A robot's elbow has a sloping hatch, and this cover closes it over a motor and plugs. The hatch face is about 216 x 132 mm with 22 mm corner radii. From its middle, M4 threads lie at -78 and +44 mm along and ±58 mm across. A foam gasket 13 mm wide and 1.5 mm thick, with a 7.5 mm hole round each thread, follows the edge and must be squeezed to 1 mm, no further. The motor's rear end rises to 32 mm above the face, at 37 mm along and ±20 mm across. The cover is in plain view, takes knocks from hands and cartons, keeps dust out (IP50) and comes off for service. 1,000 a year.

It is a visible shell with a curved crown, and 1,000 a year can carry a mould, so it is injection moulded in black ABS with a 2.5 mm wall. Colour and surface come from the tool.

The crown is 34 mm high, which would leave only half a millimetre over the motor. Raising all of it would make the elbow bulky, so only a ridge along the middle goes up to 38 mm; it clears the motor by over 4 mm.

The outline is 214 x 130 mm, just inside the hatch's. The screws sit 7 mm from its long edges, under the sloping sides. Each has an 18 mm wide notch that brings its head down to a 2.5 mm floor. The notches open to the sides and are drafted, so they leave the mould without slides. Under each screw a 7.5 mm foot stands 1 mm proud and meets the metal, which sets the gasket's squeeze. The foot is a ring of only 28 mm² round the screw's hole, and ABS yields at about 40 MPa, so it would crush at 1.1 kN, which an M4 screw reaches at about 0.9 N m. The screws are therefore tightened to 0.5 N m.

The part in CadQuery (millimetres):

```python
"""Elbow cover. z = 0 is its rim, 1 mm above the middle of the hatch face; x runs along the hatch."""

import math
import cadquery as cq

DRAFT, COVER_WALL = 1.5, 2.5
CLEAR = {3: 3.4, 4: 4.5, 5: 5.5, 6: 6.6, 8: 9, 10: 11, 12: 13.5, 16: 18}
GASKET_T = 1

HATCH_SIZE, HATCH_CORNER = (214, 130), 22
ELBOW_COVER_POINTS = [(x, y) for x in (-78, 44) for y in (-58, 58)]
ELBOW_COVER_H, ELBOW_COVER_CROWN, ELBOW_COVER_SHIFT, ELBOW_COVER_SKIRT = 34, (168, 104), -1, 8
ELBOW_COVER_SPINE = [((172, 72), 26), ((154, 50), 38)]  # the ridge along its crown: size and height, at its sunk root and at its top
ELBOW_COVER_FOOT_D = 7.5


def rounded(size, radius, at=(0, 0, 0)):
    return cq.Sketch().rect(*size).vertices().fillet(radius).reset().moved(cq.Location(at))


def screw_notches(points, width, wall):
    """Recesses that open to a cover's sides and bring each screw head down to its rim."""
    slot = rounded((width + 2 * wall, 40 + 2 * wall), width / 2 + wall - 0.2)
    return (
        cq.Workplane("XY", origin=(0, 0, -1 if wall else COVER_WALL))
        .pushPoints([(x, y + math.copysign(20 - width / 2, y)) for x, y in points])
        .placeSketch(slot)
        .extrude(45, taper=-DRAFT)
    )


def elbow_cover_form(wall=0):
    """The outside of the elbow cover, or with a wall the room in it."""
    rim = rounded([v - 2.2 * wall for v in HATCH_SIZE], HATCH_CORNER - wall)
    crease = rounded(
        [v - 2.2 * wall - 1 for v in HATCH_SIZE],
        HATCH_CORNER - wall,
        (0, 0, ELBOW_COVER_SKIRT - 0.3 * wall),
    )
    crown = rounded(
        [v - 1.4 * wall for v in ELBOW_COVER_CROWN],
        HATCH_CORNER - wall,
        (ELBOW_COVER_SHIFT, 0, ELBOW_COVER_H - wall),
    )
    spine = [
        rounded([v - 1.2 * wall for v in size], 12 - wall, (ELBOW_COVER_SHIFT, 0, z - wall))
        for size, z in ELBOW_COVER_SPINE
    ]
    ridge = cq.Workplane("XY").placeSketch(*spine).loft(ruled=True)
    form = (
        cq.Workplane("XY")
        .placeSketch(rim, crease, crown)
        .loft(ruled=True)
        .faces(">Z")
        .edges()
        .fillet(16 - wall)
        .union(ridge)
        .cut(screw_notches(ELBOW_COVER_POINTS, 18, wall))
    )
    if not wall:
        # feet that set the gasket's squeeze
        foot = cq.Solid.makeCone(
            ELBOW_COVER_FOOT_D / 2,
            ELBOW_COVER_FOOT_D / 2 - GASKET_T * math.tan(math.radians(DRAFT)),
            GASKET_T,
            cq.Vector(0, 0, 0),
            cq.Vector(0, 0, -1),
        )
        feet = cq.Workplane("XY").pushPoints(ELBOW_COVER_POINTS).eachpoint(lambda at: foot.moved(at))
        for one in feet.vals():
            form = form.union(cq.Workplane(obj=one))
    return form


cover = elbow_cover_form().cut(elbow_cover_form(COVER_WALL))

holes = (
    cq.Workplane("XY", origin=(0, 0, COVER_WALL))
    .pushPoints(ELBOW_COVER_POINTS)
    .circle(CLEAR[4] / 2)
    .extrude(-(COVER_WALL + GASKET_T))
)

result = cover.cut(holes)
```
